A blue light shines down from the tip of a toy scorpion's tail, and this lens covers its lamp. Heights are in mm from the seat, a ledge inside the tail around an 8.1 mm hole through a wall 2 mm thick. Above the seat there is a round pocket 11 mm across and 2 high, with open space over its middle. The tail is built from two halves that meet on the lens's axis, so the lens is laid in from the side before they close. The lamp is a standard 3 mm LED that points down; its 3.8 mm rim must rest 2.6 above the seat, and its tip reaches 1.6 below it. Children can touch the outside. The load is a finger's push. One goes into each toy, 100,000 a year.

Clear blue polystyrene is cheap, takes a polish from the mould and colours the light of the lamp. The lens is a round plug, 8 mm across, with a 9.6 mm flange 1.1 thick that rests on the seat. The flange keeps the lens from falling out; a finger's push, which would lift it off the seat, is taken by the cement.

The flange also takes the gate, and the 11 mm pocket leaves 0.7 mm all round for what the gate leaves behind.

A collar rises 2.6 mm above the seat to carry the LED's rim. Its bore is 3.1 mm and ends in a cone just beyond the LED's tip, which leaves 1.6 mm of plastic in front. The outer face is domed and ends 3.4 mm below the seat, so it stands 1.4 mm proud of the tail.

The part in build123d (millimetres):

```python
"""Tail lens."""

from functools import cache
from build123d import *

LAMP_SOCKET = 3.1
TAIL_LENS_D = 8
TAIL_LENS_FLANGE = 9.6


@cache
def make_tail_lens():
    """Along z, from the seat of its flange."""
    r = TAIL_LENS_D / 2
    with BuildPart() as lens:
        with BuildSketch(Plane.XZ):
            with BuildLine():
                Polyline((r, -2.2), (r, 0), (TAIL_LENS_FLANGE / 2, 0), (TAIL_LENS_FLANGE / 2, 1.1), (2.6, 1.1), (2.55, 2.6), (LAMP_SOCKET / 2, 2.6), (LAMP_SOCKET / 2, -0.8), (0.6, -1.8), (0, -1.8), (0, -3.4))
                ThreePointArc((0, -3.4), (2.1, -3.1), (r, -2.2))
            make_face()
        revolve(axis=Axis.Z)
    return lens.part


result = make_tail_lens()
```
